- Purpose: one of two identical plates that carry a magnet's flux to the poles of a rocking relay armature, and act as its end stops.
- Datum: pivot axis at the magnet's centre.
- Magnet: 13 mm long, 10 wide, 3 thick; one plate lies flat on each pole face, at y = ±1.5.
- Fixed poles: 10 mm wide, faces at y = ±0.76, tips at x = ±8. They lie between the ends of the two plates.
- Motion: the armature must rock about 9 degrees in total from stop to stop.
- Plastic is moulded round magnet and plates out to x = ±7.5. The mould needs bare plate ends to hold.
- Strip is available in stock gauges.
- Number: 400,000 a year.

Flux and impact both pass through the ends, so the plate is soft low-carbon steel, blanked from 1.21 mm strip and nickel plated against rust.

Its length sets the stroke. The plate's inner face starts 1.5 - 0.76 = 0.74 mm from the pole. At 19 mm long, its end is 9.5 mm from the pivot, so it lands after 0.74/9.5 = 0.078 rad, or 4.4 degrees each way. That is the 9 degrees asked. The same length overlaps each pole by 1.5 mm and leaves 2 mm bare outside the plastic for the mould to grip.

The width of 10 mm matches magnet and poles. The blank is a plain rectangle with 0.6 mm corners. It has no holes or bends, so either face can lie on the magnet.

CAD program (OpenSCAD, mm):

```openscad
// Armature plate, drawn lying flat and centred on x and y.
// z = 0 is the face on the magnet, 1.5 mm from the pivot axis; z points away from the magnet (the brief's y).

$fn = 96;

STEEL_W = 10;
PLATE_T = 1.21;
PLATE_L = 19;
radius = 0.6;

linear_extrude(PLATE_T)
    offset(r = radius)
        square([PLATE_L - 2 * radius, STEEL_W - 2 * radius], center = true);
```
